A switchgear cabinet's frame needs a tie across its foot and its head, front and rear. One part should serve all four places, which makes 2,400 a year. Measured from the frame's left side, its front face and the tie's underside, it fills the span between corner posts that end at x = 40 and 960. At the foot, M8 screws enter 40 mm high brackets behind it at x = 55, 80, 920 and 945, 25 up; M12 anchor bolts go down at x = 135 and 865, 24 back, and a socket must reach them from above. At the head, a 4 mm steel gusset, screwed to each post, lies behind the tie's front and under its top. M12 lifting eyes are bolted through tie and gusset at x = 70 and 930, and M8 screws enter the gussets at x = 110 and 890, all 25 back; a front panel's M8 studs pass through at x = 80 and 920, 25 up. The four eyes lift 700 kg. Floor and roof, and a post at x = 615, 29 back, are held by 5.5 mm thread-forming screws. The room is dry.

The tie has to take screws from the front and from above, so I make it a C-section open to the rear, 50 high and 40 deep, in 2 mm sheet. The 46 mm between its flanges holds the brackets. The gap between the posts is 920, and a rail of that length jams if it comes out a few tenths too long. So I make it 919 long, with 0.5 mm of play at each end.

The anchors pass 13.5 mm holes in the lower flange. Above them the upper flange has notches 28 wide, open at the rear edge, so the socket goes straight down. The upper flange also has 13.5 mm holes for the eyes and 9 mm holes for the M8 screws. Each eye pulls with at least 1.7 kN, which would bend the 2 mm flange alone; its nut bears on the gusset from below, and the gusset takes the load to the post. Pilots of 4.4 mm run every 25 mm from x = 175 to 825, 30 back, for floor and roof; one more at x = 615 takes the post.

Having both hole sets in every rail costs a few punch strokes and saves a second part. Galvanised DX51D needs no painting in a dry room. All holes are punched flat, then the flanges are folded, the second one under a gooseneck tool.

The part in CadQuery (millimetres):

```python
"""Width rail."""

import cadquery as cq

W = 1000
T = 2
PILOT = 4.4
M8_CLEAR = 9
M12_CLEAR = 13.5
WEB = 50
FLANGE = 40
END_PLAY = 0.5  # between each end of the rail and its corner post
GRID = 25
GRID_LINE = 30
WIDTH_RAIL_SCREWS = (55, 80)
ANCHORS, ANCHOR_ACCESS = [(135, 24), (W - 135, 24)], 28  # M12 bolts into the floor channel, and the way in for their socket
EYE_X = 70
CORNER_SCREWS = (22, 110)
DIVIDER_X = 590
DIVIDER_SCREW = 29


def spread(middle, length, pitch):
    """As many places as fit in a length, evenly about its middle."""
    n = int(length // pitch)
    return [middle + (k - n / 2) * pitch for k in range(n + 1)]


def pair(u, v, half):
    return [(u - half, v), (u + half, v)]


def channel(length):
    """A channel along x, open toward +y, with its bends rounded inside and out."""
    inside = (
        cq.Workplane("YZ", origin=(FLANGE + END_PLAY, T, T))
        .rect(FLANGE, WEB - 2 * T, centered=False)
        .extrude(length)
        .edges("|X and <Y")
        .fillet(T)
    )
    return (
        cq.Workplane("YZ", origin=(FLANGE + END_PLAY, 0, 0))
        .rect(FLANGE, WEB, centered=False)
        .extrude(length)
        .edges("|X and <Y")
        .fillet(2 * T)
        .cut(inside)
    )


web = cq.Workplane("XZ")
top = cq.Workplane("XY", origin=(0, 0, WEB))
bottom = cq.Workplane("XY")

rail = channel(W - 2 * (FLANGE + END_PLAY))
rail = (
    rail.copyWorkplane(web)
    .pushPoints([p for x in WIDTH_RAIL_SCREWS for p in pair(W / 2, WEB / 2, W / 2 - x)])
    .circle(M8_CLEAR / 2)
    .cutBlind(-T)
)
rail = (
    rail.copyWorkplane(top)
    .pushPoints([(x, GRID_LINE) for x in spread(W / 2, 650, GRID)] + [(DIVIDER_X + WEB / 2, DIVIDER_SCREW)])
    .circle(PILOT / 2)
    .cutBlind(-T)
)
# Round-ended notches over the anchor bolts, open toward an edge
rail = (
    rail.copyWorkplane(top)
    .pushPoints([(x, y + ANCHOR_ACCESS / 2) for x, y in ANCHORS])
    .slot2D(2 * ANCHOR_ACCESS, ANCHOR_ACCESS, 90)
    .cutBlind(-T)
)
rail = (
    rail.copyWorkplane(top)
    .pushPoints(pair(W / 2, WEB / 2, W / 2 - EYE_X))
    .circle(M12_CLEAR / 2)
    .cutBlind(-T)
)
rail = (
    rail.copyWorkplane(top)
    .pushPoints(pair(W / 2, WEB / 2, W / 2 - CORNER_SCREWS[1]))
    .circle(M8_CLEAR / 2)
    .cutBlind(-T)
)
rail = rail.copyWorkplane(bottom).pushPoints(ANCHORS).circle(M12_CLEAR / 2).cutBlind(T)

result = rail
```
